- A child poses this arm of a robot dinosaur by hand, 30 degrees up or down from level.
- Distances run outward from the figure's middle plane; angles are about the shoulder axis, from the tail direction upward.
- Torso: flat face at 36 mm, with a 14.5 mm hole.
- On that face, two lugs centred at 40 and 220 degrees, each 40 degrees wide, from 11.2 to 14.2 mm radius and 5 mm high. They are there to stop the arm.
- Round that face, from -5 to 90 degrees, the torso has a collar that rises to 39 mm, from 21.9 mm radius outward.
- Inside the torso, a cap with a key 2.4 mm wide and 1.8 high, from 4.8 to 6.9 mm radius, is drawn onto the arm by a 2.6 mm tapping screw, at 26 mm. It squeezes a foam brake.
- Worst load: 10 N on the hand against a stop.
- Stay within 70 mm of the middle plane and 115 mm of the axis.
- Grey, unpainted, two-fingered; its inner side is hardly seen. 100,000 a year.

Since the inner side hardly shows, the whole arm can be one grey ABS moulding, open toward the body, with walls of about 1.6 mm, and 1.4 to 2 mm at the drum's end. Ribs part the forearm into cells and stiffen it.

A hollow 14 mm peg passes through the torso to 26 mm. Inside it, a 5.2 mm post takes the cap's screw, and a slot 2.6 mm wide in the peg's end takes the key.

The shoulder is a 40 mm drum. Four spokes inside it stand 50 degrees to either side of the lugs' centres, so they meet the lugs after 30 degrees of swing. The fingertip is 107 mm from the axis, so 10 N gives 1.07 N m, or 42 N on each of two lugs. Over 3 x 4 mm of contact that is 3.5 MPa. Two struts back the spokes, whose roots are rounded. Bending at those roots is to be tested.

The drum ends at 55.4 mm. Its seven slots, the elbow spike and the seam are styling.

The drum's end is 2 mm thick at the rim, 1.8 mm between the slots, and 1.4 mm under the slots and the ring groove. If the drum ended at 57 mm over the same room, its rim would be 3.6 mm thick and cool about five times as slowly as a 1.6 mm wall, and the end could sink in sight; a 2 mm rim takes about 1.6 times as long as the wall. For this the slots are only 0.4 mm deep. The post's solid root, 5.8 mm thick, can still mark the middle of the drum, and the spokes and struts, 1.9 mm thick where they meet the end, can show as lines round it; both are to be looked at on the first mouldings.

CAD program (CadQuery, mm):

```python
"""Arm right.

x runs toward the tail and y up, with the shoulder axis at (-63, 151).
z runs outward from the middle plane until the last step mirrors the arm, so the finished arm lies at negative z.
"""

import math
from itertools import combinations, permutations
import cadquery as cq
from cadquery import Vector


def tan(degrees):
    return math.tan(math.radians(degrees))


THIN = 1.6
RIB = 1.1
DRAFT = 1.5
RIB_DRAFT = 0.6
COVE, ROOT = 0.8, 0.4  # inside radii between walls, and at the roots of ribs and bosses
SCREW = 2.6
GROOVE_W = 1
SIDES = -1, 1
SHOULDER = (-63, 151)
ARM_RIM, THUMB_RIM, ARM_SWING = 36, 42, 30
ARM = [[(-84, 157, 38), (-92, 140, 38), (-88, 138, 50), (-81, 152, 50), (-70, 152, 50), (-74, 132, 50)],
       [(-84, 142, 47), (-93, 126, 47), (-80, 120, 47), (-65, 128, 47), (-54, 140, 46), (-66, 150, 49), (-78, 127, 49)],
       [(-119, 138, 48), (-108, 137, 52), (-92, 133, 50), (-114, 128, 53), (-98, 117, 53), (-82, 124, 50), (-110, 139, 40), (-90, 135, 40), (-116, 117, 50)],
       [(-124, 132, 51), (-131, 123, 50), (-118, 112, 52), (-95, 111, 53), (-95, 119, 54.5), (-116, 125, 54), (-118, 110, 44), (-95, 108.5, 44), (-112, 131, 49.5)],
       [(-104, 119, 54.3), (-104, 110, 52.7), (-85, 114, 53), (-74, 124, 53), (-77, 126, 53), (-92, 110, 44), (-79, 117, 44), (-100, 126, 49), (-82, 130, 47)],
       [(-123, 142, 38), (-116, 141, 47), (-123, 132, 48), (-130, 133, 38), (-110, 130, 48), (-111, 141, 38), (-124, 122, 47)],
       [(-122, 134, 45), (-145, 135, 44), (-158, 130, 43), (-153, 123, 43), (-122, 121, 46)],
       [(-150, 133, 43.2), (-158, 130.3, 43.2), (-164, 122, 43.2), (-164, 116, 43.2), (-160, 116, 43.2), (-146, 127, 43.2)],
       [(-122, 131, 50), (-134, 133, 50), (-148, 128, 50), (-144, 120, 52), (-124, 118, 51)]]
THUMB = [(-144, 129, 47), (-149, 127, 47), (-153.5, 116, 49.7), (-152.5, 110, 50.5), (-147.5, 104, 51), (-139, 120, 51)]
THUMB_HOLLOW = [(-150.4, 123.4, 47.8), *THUMB[2:5], (-140.9, 116.5, 50.3), (-144.5, 123.3, 48.5)]
ARM_RIBS = [((-125, 140), (-114, 108)), ((-102, 139), (-102, 107)), ((-135, 137), (-140, 117))]
ARM_SEAM = [(-117, 134.5), (-112.5, 125.5), (-100, 119), (-79, 124)]
DRUM = [(20, ARM_RIM), (18.5, 50), (17, 54), (15.5, 55.4)]  # the end lies 2 mm over the room, so that its rim doesn't sink
DRUM_SLOTS = 7
PEG = 14
PEG_END = 26
CAP_DOG = 2.4
STOPS = (40, 220)
STOP_SWEEP = 40
STOP_R = (11.2, 14.2)


def panel(points):
    return cq.Face.makeFromWires(cq.Wire.makePolygon([Vector(*p) for p in points], close=True))


def sewn(faces):
    return cq.Solid.makeSolid(cq.Shell.makeShell(faces))


def inset(points, by):
    """A polygon with every side moved inward: by one size, or by one for each side."""
    n = len(points)
    by = list(by) if isinstance(by, (list, tuple)) else [by] * n
    sides = [(Vector(*points[k][:2]), Vector(*points[(k + 1) % n][:2])) for k in range(n)]
    turn = math.copysign(1, sum(a.cross(b).z for a, b in sides))
    inward = [Vector(0, 0, turn).cross(b - a).normalized() for a, b in sides]
    out = []
    for k, (corner, _) in enumerate(sides):
        p, q = inward[k - 1], inward[k]
        det = p.cross(q).z
        if abs(det) < 1e-3:
            move = q * by[k]
        else:
            move = Vector(by[k - 1] * q.y - by[k] * p.y, by[k] * p.x - by[k - 1] * q.x) * (1 / det)
        out.append((corner.x + move.x, corner.y + move.y))
    return out


def tiers(points, *levels):
    """A pad through levels (z, inset) of one outline."""
    rings = [[(*p, z) for p in inset(points, by)] for z, by in levels]
    walls = [panel([a[k - 1], a[k], b[k], b[k - 1]]) for a, b in zip(rings, rings[1:]) for k in range(len(points))]
    return sewn([panel(rings[0]), *walls, panel(rings[-1])])


def pad(points, z0, z1, draft=DRAFT):
    """An outline at z0, drafted toward z1."""
    return tiers(points, (z0, 0), (z1, abs(z1 - z0) * tan(draft)))


def oblong(x0, x1, y0, y1):
    return [(x0, y0), (x1, y0), (x1, y1), (x0, y1)]


def strip(a, b, width):
    a, b = Vector(*a[:2]), Vector(*b[:2])
    side = Vector(0, 0, width / 2).cross((b - a).normalized())
    return [(p.x, p.y) for p in (a - side, b - side, b + side, a + side)]


def ribbon(line, width):
    """The outline of a band along a polyline."""
    points = [Vector(*p) for p in line]
    ways = [(b - a).normalized() for a, b in zip(points, points[1:])]
    sides = [Vector(0, 0, width / 2).cross((a + b).normalized()) for a, b in zip([ways[0], *ways], [*ways, ways[-1]])]
    return [(p.x, p.y) for p in [p - s for p, s in zip(points, sides)] + [p + s for p, s in zip(points, sides)][::-1]]


def blunt(solid, radius):
    """A pad or pocket with its edges rounded, but for those of its lowest face."""
    lowest = min(solid.Faces(), key=lambda f: f.Center().z).Edges()
    return solid.fillet(radius, [e for e in solid.Edges() if not any(e.isSame(low) for low in lowest)])


def rib(a, b, tip, root, thick=RIB):
    """A rib from a to b that is `thick` at its free edge and grows toward its root."""
    return pad(strip(a, b, thick), tip, root, -RIB_DRAFT)


def turned(profile, at=(0, 0)):
    """A profile (radius, z) turned about an upright axis."""
    face = panel([(at[0] + r, at[1], z) for r, z in profile])
    return cq.Solid.revolve(face, 360.0, Vector(at[0], at[1], 0), Vector(at[0], at[1], 1))


def post(at, d, tip, root, draft=RIB_DRAFT):
    """A boss or core pin: d at its tip, drafted toward its root."""
    return turned([(0, tip), (d / 2, tip), (d / 2 + abs(root - tip) * tan(draft), root), (0, root)], at)


def polar(centre, r, angle):
    return (centre[0] + r * math.cos(math.radians(angle)), centre[1] + r * math.sin(math.radians(angle)))


def facets(planes):
    """The corners of each face of the convex body behind the planes (normal, distance)."""
    out = []
    for k, (n, c) in enumerate(planes):
        u = n.cross(Vector(0.31, 0.53, 0.79)).normalized() * 2000
        v = n.cross(u)
        ring = [(n * c + w).toTuple() for w in (u + v, v - u, (u + v) * -1, u - v)]
        for m, e in [(m.toTuple(), e) for m, e in planes[:k] + planes[k + 1:]]:
            over = [sum(a * b for a, b in zip(p, m)) - e for p in ring]
            cut = []
            for i, p in enumerate(ring):
                if over[i - 1] * over[i] < 0:
                    cut.append(tuple(a + (b - a) * over[i - 1] / (over[i - 1] - over[i]) for a, b in zip(ring[i - 1], p)))
                if over[i] <= 0:
                    cut.append(p)
            ring = cut
        out.append([p for i, p in enumerate(ring) if math.dist(p, ring[i - 1]) > 1e-6])
    return out


def convex(planes, ease=0.0):
    """The convex body behind the planes; ease breaks its edges, but for those of the first plane."""
    rings = facets(planes)
    if ease:
        for (i, a), (j, b) in combinations(list(enumerate(rings))[1:], 2):
            shared = [p for p in a if any(math.dist(p, q) < 1e-5 for q in b)]
            if len(shared) == 2 and math.dist(*shared) > 3 and math.degrees(planes[i][0].getAngle(planes[j][0])) > 28:
                n = (planes[i][0] + planes[j][0]).normalized()
                planes = planes + [(n, n.dot(Vector(*shared[0])) - ease * math.sin(n.getAngle(planes[i][0])))]
        rings = facets(planes)
    return sewn([panel(ring) for ring in rings if len(ring) > 2])


def flanks(points, draft):
    """Drafted planes through the outermost edges of the points."""
    points, planes = [Vector(*p) for p in points], []
    for a, b in permutations(points, 2):
        out = (b - a).cross(Vector(0, 0, 1))
        if out.Length > 1e-6 and all(out.dot(p - a) < -1e-6 or abs(out.dot(p - a)) <= 1e-6 and (p - a).dot(b - p) >= 0 for p in points):
            out = out.normalized()
            up = out.cross(b - a).normalized()
            lean = max(min(math.sin(math.radians(draft)) / up.z, 0.7), -0.7)
            n = out * math.sqrt(1 - lean ** 2) + up * lean
            planes.append((n, max(n.dot(a), n.dot(b))))
    return planes


def gem(points, wall=0.0, base=0.0, draft=DRAFT, ease=0.0):
    """A faceted boss over the points, with drafted flanks down to base (a height, or three points); with wall, the room in it."""
    corners, tops = [Vector(*p) for p in points], []
    for a, b, c in combinations(corners, 3):
        n = (b - a).cross(c - a)
        size, n = n.Length, n * math.copysign(1 / max(n.Length, 1e-9), n.z)
        if n.z > math.sin(math.radians(draft + 1)) and all(n.dot(p - a) < 1e-6 for p in corners):
            tops.append((size, n, n.dot(a)))
    planes = flanks(points, draft)
    for _, n, c in sorted(tops, key=lambda t: -t[0]):
        if all(math.degrees(n.getAngle(m)) > 5 for m, _ in planes):
            planes.append((n, c))
    a, b, c = (Vector(*p) for p in (base if isinstance(base, list) else [(0, 0, base), (1, 0, base), (0, 1, base)]))
    down = (b - a).cross(c - a).normalized()
    down = down * -math.copysign(1, down.z)
    return convex([(down, down.dot(a))] + [(n, c - wall) for n, c in planes], 0 if wall else ease)


def over(z):
    """A block that holds all of the arm's space above z."""
    return cq.Solid.makeBox(400, 400, 100, Vector(-300, -100, z))


def grown(solid, by):
    """A solid with its faces moved outward and its edges rounded."""
    skins = solid.shell([], by).Shells()
    return cq.Solid.makeSolid(max(skins, key=lambda s: s.BoundingBox().DiagonalLength))


def hollow(points, wall, base=0.0, draft=DRAFT, ribs=(), thick=RIB):
    """The room in a faceted boss, with its corners rounded; ribs (from, to) part it into cells."""
    cells = gem(points, wall + COVE, base - 1, draft).cut(*(rib(a, b, base - 2, base + 30, thick + 2 * COVE) for a, b in ribs)).clean()
    return union(grown(cell, COVE).intersect(over(base)) for cell in cells.Solids())


def union(solids):
    solids = list(solids)
    return solids[0].fuse(*solids[1:]).clean() if len(solids) > 1 else solids[0]


def dome(profile, at, wall=0.0):
    """A turned boss on its first level; with wall, the room in it."""
    ring = [(0, profile[0][1]), *profile, (0, profile[-1][1])]
    return turned([(max(r, 0), z) for r, z in inset(ring, [0] + [wall] * len(profile) + [0])], at)


def recesses(floors, outlines, low):
    """Grooves and sunken faces: what the outlines take off a skin, from the depth low outward, down to the floors."""
    return [s for points in outlines for s in pad(points, low, low + 35, -RIB_DRAFT).cut(*floors).clean().Solids()]


def pilot(at, d, mouth, way, depth=None):
    """The cored hole for a tapping screw, with its lead-in."""
    r, end = 0.4 * d, mouth + way * (depth or 2.9 * d)
    return turned([(0, mouth - way), (r + 0.3, mouth - way), (r + 0.3, mouth), (r, mouth + way * 0.4), (r - abs(end - mouth) * tan(RIB_DRAFT), end), (0, end)], at)


reach, tip = ARM_SWING + STOP_SWEEP / 2, ARM_RIM + 1
shoulder = Vector(*SHOULDER, 0)
# Four spokes meet the body's lugs, and two struts back the spokes.
spokes = [pad(oblong(PEG / 2 - 0.5, 21, way * 0.04, way * THIN), tip, 58, -RIB_DRAFT).moved(cq.Location(shoulder, Vector(0, 0, 1), angle + way * reach)) for angle in STOPS for way in SIDES]
spokes += [rib(polar(SHOULDER, 13.3, angle + reach + 4), polar(SHOULDER, 13.3, angle + 176 - reach), tip, 58, THIN) for angle in STOPS]
peg = post(SHOULDER, PEG, PEG_END, 54.5).cut(post(SHOULDER, PEG - 2.6, 55 - THIN, PEG_END)).clean()
peg = peg.fuse(post(SHOULDER, 2 * SCREW, PEG_END, 54.5)).clean()
hub = post(SHOULDER, PEG + 0.8, tip, 54.5)  # the spokes' roots are rounded into it

limb = union([dome(DRUM, SHOULDER), *(gem(g, base=ARM_RIM, ease=0.5) for g in ARM), gem(THUMB, base=THUMB_RIM, ease=0.5)])
limb = limb.cut(*recesses([gem(g, 0.5, ARM_RIM) for g in ARM], [ribbon(ARM_SEAM, GROOVE_W)], 45)).clean()

drum = dome([(20, ARM_RIM), (18.5, 50), (16.5, 55)], SHOULDER, THIN)
mouth, upper = drum.cut(over(tip)), drum.intersect(over(tip))
room = union(hollow(g, THIN, ARM_RIM, ribs=ARM_RIBS) for g in ARM).cut(*spokes, post(SHOULDER, 2 * STOP_R[1], ARM_RIM, 58)).clean()
cells = upper.cut(*spokes, hub).clean().Solids()
limb = limb.cut(union([mouth, *(blunt(cell, ROOT) for cell in cells), *room.Solids()])).clean()

limb = limb.cut(post(SHOULDER, PEG - 1.4, ARM_RIM, 54, 0)).clean()
dog = pad(oblong(4, 8, -CAP_DOG / 2 - 0.1, CAP_DOG / 2 + 0.1), PEG_END, PEG_END + 2.2, 0).translate(shoulder)
limb = limb.fuse(peg.cut(dog).clean()).clean()
limb = limb.cut(gem(THUMB_HOLLOW, THIN, THUMB_RIM)).clean()
limb = limb.cut(
    turned([(12.5, 58), (10.5, 54.8), (9.5, 54.8), (9, 55.2), (0, 55.2), (0, 58)], SHOULDER),
    pilot(SHOULDER, SCREW, PEG_END, 1, 12),
).clean()
for k in range(DRUM_SLOTS):
    angle = 90 + k * 360 / DRUM_SLOTS
    limb = limb.cut(pad(strip(polar(SHOULDER, 3.8, angle), polar(SHOULDER, 7.6, angle), 1.6), 54.8, 57, -3)).clean()

result = cq.Workplane(obj=limb.mirror("XY"))
```
